The spring balancer of a robot arm is closed at its rear by a steel plate with a round opening. This cover keeps dirt and fingers out, and comes off for service.

- The opening is 130 mm across, in a flat plate.
- Four M10 threads for service screws lie round it on a 164 mm circle. They must be covered too.
- Four M5 threads for fixing lie on a 176 mm circle, midway between the others.
- Inside, moving screw heads come to 2 mm below the outer face of the plate, within 26 mm of the centre. Leave them at least 10 mm of air.
- Nothing should catch a sleeve or a hose.
- The cover carries no load beyond a knock. It is painted with the arm and washed down.
- Production is 1,500 a year.

A flat disc would leave the moving heads only 2 mm, so the cap is a shallow dish. Its hollow is 14 mm deep, which makes 16 mm of air.

The 5 mm flange is 200 mm across. It reaches well past the M10 threads, whose outer edges lie on a 174 mm circle, and leaves about 5 mm of metal outside the heads of the fixing screws. These are countersunk M5, so their heads lie flush. A cone leads from the flange up to the 6 mm crown, and nothing on the outside catches.

The shape is round throughout, so it is turned from 6061-T6 bar in two chuckings, then drilled and countersunk. That needs no pressing tool. Aluminium is stiff enough for a cover that sees only knocks, and paint protects it from coolant.

The part in FreeCAD (millimetres):

```python
"""Balancer cap."""

import math
import FreeCAD as App
import Part
from FreeCAD import Vector

O = (0, 0)
CLEARANCE = 5.5
D_SINK = 2.24 * 5


def polar(r, angle, at=O):
    return (at[0] + r * math.cos(math.radians(angle)), at[1] + r * math.sin(math.radians(angle)))


def ring(r, count, first=0, at=O):
    return [polar(r, first + 360 * k / count, at) for k in range(count)]


def spun(at, profile):
    """The solid of a profile (radius, height) turned about an axis along z."""
    points = [Vector(at[0] + r, at[1], h) for r, h in profile]
    face = Part.Face(Part.makePolygon(points + points[:1]))
    return face.revolve(Vector(*at, 0), Vector(0, 0, 1), 360)


def sunk_hole(at, d, d_sink, top, floor):
    """A through hole, countersunk to d_sink."""
    r = d / 2
    return spun(at, [(0, top), (d_sink / 2, top), (r, top - (d_sink / 2 - r)), (r, floor), (0, floor)])


CAP_SCREWS = ring(88, 4, 45)
CAP = [(0, 14), (45, 14), (64, 0), (100, 0), (100, 4), (99, 5), (74, 5), (48, 20), (0, 20)]

piece = spun(O, CAP)
for p in CAP_SCREWS:
    piece = piece.cut(sunk_hole(p, CLEARANCE, D_SINK, 5, 0))

result = piece.removeSplitter()
Part.show(result)
```
